Fingertip cover for the middle finger of a data glove, ten a year. It keeps the tip in line with the shell behind it and follows the last joint; nothing is measured here.

All sizes in mm from that joint's axis, x forward, z up.
- Finger: 17 wide at the joint, ending about 20 ahead.
- Shell behind: two cheeks, inner faces at y = ±10.5, radius 4.8. It allows 0 to 70° of bend. Underneath, it ends 5.5 behind the axis.
- Hinge pins, one each side: 4.44 journal; head 5.7 across and 0.35 thick, its underside at y = ±9.1.
- Its stops: on a straight finger at x = 0, z = 5 to 7; on a fully bent one 48° below the cap's own forward line, which is 118° below the shell's, radius 6 to 8.5, outside y = ±10.5.

The wearer may push with 20 N, 23 ahead of the axis, at either stop. The skin is bare and sweats, and a fold of it must not be caught under the joint.

I make a thimble in PETG, printed palm side down, because its size belongs to one finger. The bore is 17.5 mm wide at the joint with 1.35 mm walls. The cap reaches 23 mm ahead, with a rounded last 8 mm, and thins toward the tip on the pad side.

Two flat ears go between the cheeks, 0.3 mm clear of each. Each ear is 1.45 mm thick: a 1 mm seat on the journal, and a 0.45 mm counterbore that hides the 0.35 mm head from the finger.

The push gives 20 × 23 = 460 N mm. Lugs above the ears meet the straight stops at a mean 6 mm, so each carries 460/6/2 = 38 N, and the ear bears 38/4.44 = 9 MPa. Spurs outside the walls take the bent stop, away from the skin. Underneath, the rear edge slopes forward and its inner edge is rounded by 0.5 mm, so that a fold has room.

The model, in build123d:

```python
"""Middle cap. Origin on its joint's axis, x forward, z up.

The functions also serve the other digits' shells. This cap turns no sensor, so side is 0 and its two ears are alike.
Horns and heels are the stops of the shell behind: horns for a straight finger, heels for a bent one.
"""

import math
from collections import namedtuple
from build123d import *

Digit = namedtuple("Digit", "at yaw pitch roll flex curl side half tip_half high base skirt middle cap thin window slot root knuckle joint end_joint deep")
DIGITS = {
    "Index": Digit((90, 44.6, 20), 10, 4, -6, 17, 1, 1, 10.7, 9.8, 10, 32, 21.5, 22, 20, 2, 5.5, 2.6, 10.5, 42, 18, 16, 16.5),
    "Middle": Digit((99.5, 14.6, 23.5), 5, 3, -2, 17, 1, 1, 11, 10.2, 10, 36.5, 23, 27, 23, 2, 6, 3, 5, 45, 18.5, 17, 16.5),
    "Ring": Digit((97.5, -13.8, 21), 0, 4, 7, 11, 1, -1, 10.8, 10.2, 10, 38, 22, 24.5, 23, 2, 7, 2.6, 5, 44, 18, 16, 16),
    "Little": Digit((80.5, -42.6, 19), -4, 6, 9, 4, 2, -1, 10, 9.5, 9.5, 29, 21, 25, 23, 2, 7, 3.5, 5, 34, 14.5, 13.5, 13.5),
    "Thumb": Digit((32, 61.5, 19.5), 25, 0, -60, -9, 0, 1, 12, 12, 11.5, 33, 22, 0, 27.5, 4, 3, 0, 0, 36, 20.5, 20.5, 18),
}
FINGER_PLAY = 0.5  # a bore is so much wider than its joint, and nothing stands inside it
Swing = namedtuple("Swing", "over bend notch stop heel neck knee band")
END_SWING = Swing(0, 70, 48, 7, 6, 1.5, 7, 12)
THUMB_SWING = Swing(12, 80, 44, 8, 0, 3, 9, 12.5)
EAR_R = 4.8
EAR_GAP = 0.3
SENSOR_EAR = 0.7  # what the ear and its arm stand out on the sensor's side
EAR_RAMP = 2.5
LEDGE_Z = 5.2  # top of the arms beside a window
STOP_BAND, STOP_RELIEF = 2, 0.4
LUG_T = 1.5
LUG_TOP = 1.2
HEEL_BAND, SENSOR_HEEL, SPUR_T, SPUR_FLAT, SPUR_SLANT, SPUR_ROOT = 2.5, 11, 1.6, 3.5, 1.4, 5
SKIN_GAP, SKIN_EDGE_R, PALM_CORNER_R = 5, 0.5, 2
PALM_EDGE = 3.3
ARM_L = 13
FULLNESS = 2.5  # of a shell's section: 2 is an ellipse
CAP_DOME, CAP_TAPER, CAP_STEP, CAP_LIFT, CAP_ROW = 8, 0.6, 0.8, 0.8, 2.5
DOME_STEPS = ((0, 1), (0.35, 0.96), (0.62, 0.85), (0.82, 0.68), (0.94, 0.46), (1, 0.18))  # share of the dome's depth, share of its width
FAR = 40  # beyond any shell
PIN_BORE = 4.5
PIN_SEAT = 1
PIN_HEAD, HEAD_PLAY, PIN_CHAMFER = (5.7, 0.35), 0.2, 0.3
KEY_BORE = 5.5
KEY_FLATS = 4
KEY_L = 1.8
KEY_FLANGE = (6, 0.3)
KEY_TURN = 45  # of the flats on a straight finger: the whole swing stays on the sensor's track
ROOF_DROP = 1
LOW = (Align.CENTER, Align.CENTER, Align.MIN)


def polar(r, angle):
    return r * math.cos(math.radians(angle)), r * math.sin(math.radians(angle))


def side_plane(y=0.0):
    """A sketch plane with x and z as its axes, at y."""
    return Plane.XZ.offset(-y)


def oval(x, half, high, z=0.0):
    """A finger's section at x; its seam lies on the palm side."""
    with BuildSketch(Plane((x, 0, z), (0, 0, -1), (1, 0, 0))) as section:
        full = lambda c: math.copysign(abs(c) ** (2 / FULLNESS), c)
        with BuildLine():
            Spline(*[(high * full(u), half * full(v)) for u, v in (polar(1, 22.5 * k) for k in range(16))], periodic=True)
        make_face()
    return section.sketch


def side_wall(d):
    """What the wearer's joint leaves of the shell's width, at the sensed hinge."""
    return d.half - (d.joint + FINGER_PLAY) / 2


def tip_wall(d):
    return d.tip_half - (d.end_joint + FINGER_PLAY) / 2


def second_roof(d):
    """To the pads' flat seat in the shell that turns the sensor."""
    return d.high - side_wall(d) - ROOF_DROP


def roofed_bore(sections, roof):
    with BuildPart() as bore:
        loft(sections)
        with Locations((0, 0, roof)):
            Box(4 * FAR, FAR, FAR, align=LOW, mode=Mode.SUBTRACT)
    return bore.part


def palm_edge(angle, knee, band, high, way=1, hinge=0.0):
    """A shell's edge on the palm side. Out to knee it runs half the skin's gap short of the V's middle line, which lies at angle under the finger's axis; then down to its band's square end."""
    (u, v), (du, dv) = polar(knee, -angle), polar(SKIN_GAP / 2, 90 - angle)
    points = ((SKIN_GAP / 2 / math.sin(math.radians(angle)), 0), (u + du, v + dv), (band, PALM_EDGE - high), (band, -FAR))
    return [(hinge + way * x, z) for x, z in points]


def corners(sketch, points):
    return [sketch.vertices().sort_by_distance((x, z, 0))[0] for x, z in points]


def moving_profile(swing, rear, window, front):
    """Side view of a shell that turns on an inner ear: the ear, the window over the joint, its rear edge on the palm side, then the points in front."""
    with BuildSketch(Plane.XZ) as profile:
        Polygon(*rear, *front, (window, FAR), (window, LEDGE_Z), (STOP_RELIEF, LEDGE_Z), (STOP_RELIEF, 0), align=None)
        fillet(corners(profile, [(window, LEDGE_Z)]), 0.7 * window)
        fillet(corners(profile, [(x, z) for x, z in (*rear, *front) if -FAR < z < 0]), PALM_CORNER_R)
        Circle(EAR_R)
        fillet(corners(profile, rear[:1]), swing.neck)
    return profile.sketch


def skin_edges(shell, bore, *palm_edges):
    """The edges in which a shell's bore meets its V."""
    lines = [Wire.make_polygon([(x, 0, z) for x, z in points], close=False) for points in palm_edges]
    on_v = lambda p: p.Z < 0 and min(line.distance_to((p.X, 0, p.Z)) for line in lines) < SKIN_EDGE_R
    return [edge for edge in shell.edges() if all(on_v(edge @ t) for t in (0.1, 0.5, 0.9)) and bore.distance_to(edge @ 0.5) < 0.01]


def arm_length(swing, way, side):
    return ARM_L if way == side else swing.stop - 1


def stop_lugs(swing, half, side):
    """They bear on the horns of the shell behind when the digit is straight, and run out along the arms."""
    with BuildPart() as lugs:
        for way in (1, -1):
            foot, band, low = arm_length(swing, way, side), swing.stop - STOP_BAND, EAR_R - 1
            with BuildSketch(side_plane(way * half)):
                Polygon((STOP_RELIEF, low), (foot, low), (foot, LEDGE_Z), (LUG_TOP, swing.stop), (0, swing.stop), (0, band), (STOP_RELIEF, band - STOP_RELIEF), align=None)
            extrude(amount=LUG_T, dir=(0, -way, 0))
    return lugs.part


def key_section(grow=0.0, plane=Plane.XY):
    with BuildSketch(plane) as section:
        Circle(KEY_BORE / 2 + grow)
        Rectangle(KEY_FLATS + 2 * grow, 2 * KEY_BORE, mode=Mode.INTERSECT)
    return section.sketch


def ear_face(half, way, side):
    """From a digit's middle to the outer face of an inner ear."""
    return half + (SENSOR_EAR if way == side else 0)


def spurs(swing, half, side, depth=0.0):
    """They meet the heels in a fist, and run out at a slant, so that the next finger slides over them; depth: how far their roots reach toward the wall.
    The thumb has one only, on its sensor's side."""
    along = lambda angle: Vector(1, 0, 0).rotate(Axis.Y, angle)
    with BuildPart() as stops:
        for way in (1, -1):
            radius, under = SENSOR_HEEL if way == side else swing.heel, ear_face(half, way, side) + EAR_GAP
            if radius:
                with BuildSketch(Plane(along(swing.notch) * radius, along(swing.notch - 90), along(swing.notch) * -way)):
                    Polygon((0, under - depth), (SPUR_FLAT + SPUR_SLANT * (SPUR_T + depth), under - depth), (SPUR_FLAT, under + SPUR_T), (0, under + SPUR_T), align=None)
                extrude(amount=HEEL_BAND, dir=along(swing.notch))
    return stops.part


def arms(swing, half, side):
    """Plan of the flat inner ears; the one on the sensor's side is the longer and the thicker."""
    with BuildSketch(Plane.XY.offset(-LEDGE_Z)) as plan:
        edge = lambda way: [(-EAR_R - 0.5, way * ear_face(half, way, side)), (arm_length(swing, way, side), way * ear_face(half, way, side)),
                            (arm_length(swing, way, side) + EAR_RAMP, way * 0.82 * half)]
        Polygon(*edge(-1), *edge(1)[::-1], align=None)
    return plan.sketch


def inner_ear_holes(half, side):
    """A keyhole with its lead-in on the sensor's side, a running bore on a plain side; each is counterbored from inside, for the pin's flange or head."""
    with BuildPart() as holes:
        for way in (1, -1):
            face = ear_face(half, way, side)
            if way == side:
                key = lambda grow, y: key_section(grow, Plane(Rot(0, KEY_TURN, 0) * side_plane(way * y).location))
                extrude(key(0, 0), face, dir=(0, way, 0))
                loft([key(0, face - PIN_CHAMFER), key(PIN_CHAMFER, face)])
            else:
                with BuildSketch(side_plane()):
                    Circle(PIN_BORE / 2)
                extrude(amount=face, dir=(0, way, 0))
            head, seat = (KEY_FLANGE[0], KEY_L) if way == side else (PIN_HEAD[0], PIN_SEAT)
            with BuildSketch(side_plane()):
                Circle((head + HEAD_PLAY) / 2)
            extrude(amount=face - seat, dir=(0, way, 0))
    return holes.part


def thimble(d, inset=0.0):
    """Sections of a cap, at even steps along its skin: the nail side runs straight, the pad side rises to a round tip."""
    half, high = d.tip_half - 0.1 - inset, d.high - (CAP_STEP if d.middle else 0) - inset
    start, neck = -EAR_R - 1 - inset, d.cap - CAP_DOME
    count = round((neck - start) / CAP_ROW)
    rows = [(start + (neck - start) * k / count, 1) for k in range(count)] + [(neck + (CAP_DOME - inset) * t, f) for t, f in DOME_STEPS]
    thin = lambda x: d.thin * (max(x, 0) / d.cap) ** 1.5
    return [oval(x, (half - CAP_TAPER * x / d.cap) * f, (high - thin(x)) * f, CAP_LIFT * thin(x)) for x, f in rows]


d = DIGITS["Middle"]

swing, side, window = (END_SWING, 0, d.slot) if d.middle else (THUMB_SWING, d.side, d.window)
bore = roofed_bore(thimble(d, tip_wall(d) - 0.1), FAR if d.middle else second_roof(d))
rear = palm_edge(swing.notch, swing.knee, swing.band, d.high - CAP_STEP)
with BuildPart() as cap:
    loft(thimble(d))
    extrude(arms(swing, d.tip_half, side), 2 * LEDGE_Z)
    add(spurs(swing, d.tip_half, side, SPUR_ROOT))
    add(bore, mode=Mode.SUBTRACT)
    extrude(moving_profile(swing, rear, window, [(FAR, -FAR), (FAR, FAR)]), FAR, both=True, mode=Mode.INTERSECT)
    fillet(skin_edges(cap, bore, rear), SKIN_EDGE_R)
    add(stop_lugs(swing, d.tip_half, 0))
    add(spurs(swing, d.tip_half, side))
    add(inner_ear_holes(d.tip_half, side), mode=Mode.SUBTRACT)

result = cap.part
```
